This leg is half of one scissor cross in a folding chair for a 110 kg sitter. Take the 6 mm pivot rivet as datum, u up the leg and v across it toward the upper edge. The leg stands at 47° to the floor and leans 5° toward the chair's middle.

It enters a seat rail's mortise, 22 × 16 mm and 19.5 deep, at u 377, v 11. The mortise's corners are cleared for a square tenon and its mouth is chamfered 2 mm. A 26 mm square cleat lies under that rail against the leg's inner face. A 22 mm stretcher enters 15 mm at u −282, v 0, and a brace turns on a 6 mm rivet at u 156. The sole lies 292 mm below the pivot and carries a foot pad centred 265 mm to the side. The crossing leg is 13 mm away, with a 16 × 15 mm spacer that must slide in sideways between finished frames. One foot may take 540 N. Indoor use; 20,000 a year.

540 N at 265 mm from the pivot bends the leg with 143 Nm, so the pivot is where it needs depth. I use oak with the grain along the leg, 20 mm thick and 50 mm wide there. With the recesses taken off, the stress is about 19 MPa. The bending fades toward the foot, so one edge stays straight and the other curves in, to 31 mm at the rail and 38 mm near the toe.

A CNC router profiles the planed blank from both faces, and a jig guides the drilling. The tenon, its shoulder, the sole and the recesses follow the pivot, not the leaning faces, so the router cuts them with the leg in a cradle tilted 5°. The tenon is 0.1 mm under its mortise for glue, and its root keeps the cutter's 3 mm radius. The spacer is longer than the gap, so it sits in a shallow recess. That recess is carried on to one side, where the leaning face falls away from it, so the spacer can slide in. A countersunk hole takes a screw into the cleat, and the sole has a pilot for the foot pad's screw. Long edges are rounded to 3 mm.

CAD program (FreeCAD, mm):

```python
"""Outer rear leg."""

import FreeCAD as App
import Part
from FreeCAD import Vector
from math import cos, radians, sin, tan

PIVOT_Z, SLOPE, SPLAY = 300, 47, 5  # the legs' angle to the floor, and their spread to front and rear
LEG_T, LEG_R = 20, 3
LEG_TOE, LEG_BACK, TOE_BEVEL, TOE_R = -401, 26, 7, 5  # LEG_BACK: the straight edge
LEG_BELLY, BELLY_ARCS = (-12, -24, -5), 16  # the curved edge at toe, pivot and shoulder, faired with tangent arcs
SHOULDER, RAIL_MID = 377, 11
TENON_L = 19
TENON_W = 22
TENON_T = 16
CUTTER_R = 3
FIT = 0.1  # glue line
CLEAT = 26
STRETCHER_X, ROD_D = -282, 22
SOCKET_DEEP = 15
GLIDE_X = 265
GLIDE_H = 8
GLIDE_SCREW_L = 20
GLIDE_PILOT = 2.5
RIVET_D = 6
RIVET_HEAD = 11
RIVET_PLAY = 0.2
SPACER_D, SPACER_L, SPACER_RUN, SPOT_DEEP = 16, 15, 30, 0.9  # the spacer's seats run out to one side, so that it slides in between finished frames
WASHER_T = 1.6
SCREW_D = 4
SCREW_HOLE = 4.5
BRACE_X = 156
LINK_T = 3
ROCK = 0.4
STANDOFF, KNEE_PLAY = 3, 0.05  # from the inner leg, so that the link clears its face; end play at the knee
GAP = STANDOFF + 2 * (ROCK + LINK_T + WASHER_T) + KNEE_PLAY  # between the legs of a cross

X, Y, Z = Vector(1, 0, 0), Vector(0, 1, 0), Vector(0, 0, 1)


def sind(a):
    return sin(radians(a))


def cosd(a):
    return cos(radians(a))


def tand(a):
    return tan(radians(a))


def place(x, y, z, axis=Z, angle=0):
    return App.Placement(Vector(x, y, z), axis, angle)


def placed(shape, at):
    shape.Placement = at
    return shape


belly_curve = Part.BSplineCurve()
belly_curve.interpolate([Vector(x, y, 0) for x, y in zip((LEG_TOE, 0, SHOULDER), LEG_BELLY)])
BELLY = belly_curve.toShape()
CLEAT_X = SHOULDER - CLEAT / 2


def drill(body, holes):
    """Holes in the piece in hand. Each is (place, diameter, depth), with a countersink's diameter if it has one, and goes down its place's Z."""
    for at, d, depth, *sink in holes:
        body = body.cut(placed(Part.makeCylinder(d / 2, depth + 5, Vector(0, 0, -depth)), at))
        if sink:
            r = sink[0] / 2
            body = body.cut(placed(Part.makeCone(0, r, r, Vector(0, 0, -r)), at))
    return body


def leg_marks():
    """Where a leg's holes start, in its own coordinates; Z points out of the wood."""
    square = place(0, 0, 0, Y, -SPLAY)
    face, drop = LEG_T / 2 / cosd(SPLAY), tand(SPLAY)
    spacer_face = face - (SPACER_L - GAP / cosd(SPLAY)) / 2
    stagger = (LEG_T + GAP) / 2 * tand(SPLAY)  # keeps square holes in line on the two legs of a cross
    sole_x = GLIDE_X * cosd(SLOPE) + (PIVOT_Z - GLIDE_H) * sind(SLOPE)
    sole_y = GLIDE_X * sind(SLOPE) - (PIVOT_Z - GLIDE_H) * cosd(SLOPE)
    return {
        "pivot out": square * place(0, 0, face - SPOT_DEEP),
        "pivot in": square * place(0, 0, -spacer_face, X, 180),
        "brace": place(BRACE_X + stagger, 0, LEG_T / 2),
        "stretcher": square * place(STRETCHER_X, 0, -drop * STRETCHER_X - face, X, 180),
        "tenon": square * place(SHOULDER, RAIL_MID, -drop * SHOULDER),
        "cleat": place(CLEAT_X / cosd(SPLAY), RAIL_MID, LEG_T / 2),
        "sole": square
        * place(-sole_x, sole_y, drop * sole_x, Z, -SLOPE)
        * place(0, 0, 0, X, 90),
    }


def leg_sockets(at):
    """What is bored parallel to the pivot: the spot face for the rivet's head, its hole, and the stretcher's socket."""
    return [
        (at["pivot out"], RIVET_HEAD + 2, 0),
        (at["pivot in"], RIVET_D + RIVET_PLAY, LEG_T + 2),
        (at["stretcher"], ROD_D, SOCKET_DEEP),
    ]


def leg_holes(at):
    return [
        (at["brace"], RIVET_D + RIVET_PLAY, LEG_T + 2),
        (at["cleat"], SCREW_HOLE, LEG_T + 2, 2 * SCREW_D),
        (at["sole"], GLIDE_PILOT, GLIDE_SCREW_L),
    ]


def leg_outline():
    top = SHOULDER + TENON_L + 2 * LEG_R
    points = BELLY.discretize(Number=BELLY_ARCS + 1)
    heading = BELLY.tangentAt(BELLY.FirstParameter)
    edges = []
    for start, end in zip(points, points[1:]):
        length = (end - start).Length
        chord = (end - start) * (1 / length)
        turn = heading.dot(chord)
        middle = start + (heading + chord) * (length / 2 / (1 + turn))
        edges.append(Part.Arc(start, middle, end).toShape())
        heading = chord * (2 * turn) - heading
    straight = Part.makePolygon([
        points[-1],
        Vector(top, LEG_BELLY[2], 0),
        Vector(top, LEG_BACK, 0),
        Vector(LEG_TOE + TOE_BEVEL, LEG_BACK, 0),
        Vector(LEG_TOE, LEG_BACK - TOE_BEVEL, 0),
        points[0],
    ])
    return Part.Face(Part.Wire(edges + straight.Edges))


def upright(edge):
    return edge.BoundBox.ZLength > LEG_T / 2


at = leg_marks()
leg = leg_outline().translated(Vector(0, 0, -LEG_T / 2)).extrude(Vector(0, 0, LEG_T))
leg = leg.makeFillet(TOE_R, [e for e in leg.Edges if upright(e) and e.CenterOfMass.x < LEG_TOE + 2 * TOE_BEVEL])
leg = leg.makeFillet(LEG_R, [e for e in leg.Edges if not upright(e) and e.CenterOfMass.x < SHOULDER + TENON_L])

# sole and shoulder
leg = leg.cut(placed(Part.makeBox(100, 100, 50, Vector(-50, -50, 0)), at["sole"]))
leg = leg.cut(placed(Part.makeBox(50, 100, 100, Vector(0, -50, -50)), at["tenon"]))

# its root keeps the cutter's radius
half_w = (TENON_W - FIT) / 2
half_t = (TENON_T - FIT) / 2
root = CUTTER_R * (1 - cosd(45))
upper_root = Part.Arc(
    Vector(0, half_w + CUTTER_R, -half_t),
    Vector(root, half_w + root, -half_t),
    Vector(CUTTER_R, half_w, -half_t),
).toShape()
sides = Part.makePolygon([
    Vector(CUTTER_R, half_w, -half_t),
    Vector(TENON_L, half_w, -half_t),
    Vector(TENON_L, -half_w, -half_t),
    Vector(CUTTER_R, -half_w, -half_t),
])
lower_root = Part.Arc(
    Vector(CUTTER_R, -half_w, -half_t),
    Vector(root, -half_w - root, -half_t),
    Vector(0, -half_w - CUTTER_R, -half_t),
).toShape()
base = Part.makeLine(Vector(0, -half_w - CUTTER_R, -half_t), Vector(0, half_w + CUTTER_R, -half_t))
tenon = Part.Face(Part.Wire([upper_root] + sides.Edges + [lower_root, base])).extrude(Vector(0, 0, 2 * half_t))
leg = leg.fuse(placed(tenon, at["tenon"]))

# On the face toward the other leg of the cross. Its X points to the chair's left, where both splayed faces fall away.
spacer_seat = at["pivot in"] * place(0, 0, 0, Z, 180 + SLOPE)
r = SPACER_D / 2
slot = Part.Wire([
    Part.makeLine(Vector(0, -r, 0), Vector(SPACER_RUN, -r, 0)),
    Part.Arc(Vector(SPACER_RUN, -r, 0), Vector(SPACER_RUN + r, 0, 0), Vector(SPACER_RUN, r, 0)).toShape(),
    Part.makeLine(Vector(SPACER_RUN, r, 0), Vector(0, r, 0)),
    Part.Arc(Vector(0, r, 0), Vector(-r, 0, 0), Vector(0, -r, 0)).toShape(),
])
leg = leg.cut(placed(Part.Face(slot).extrude(Vector(0, 0, LEG_R)), spacer_seat))
leg = drill(leg, leg_sockets(at) + leg_holes(at))

result = leg
Part.show(result)
```
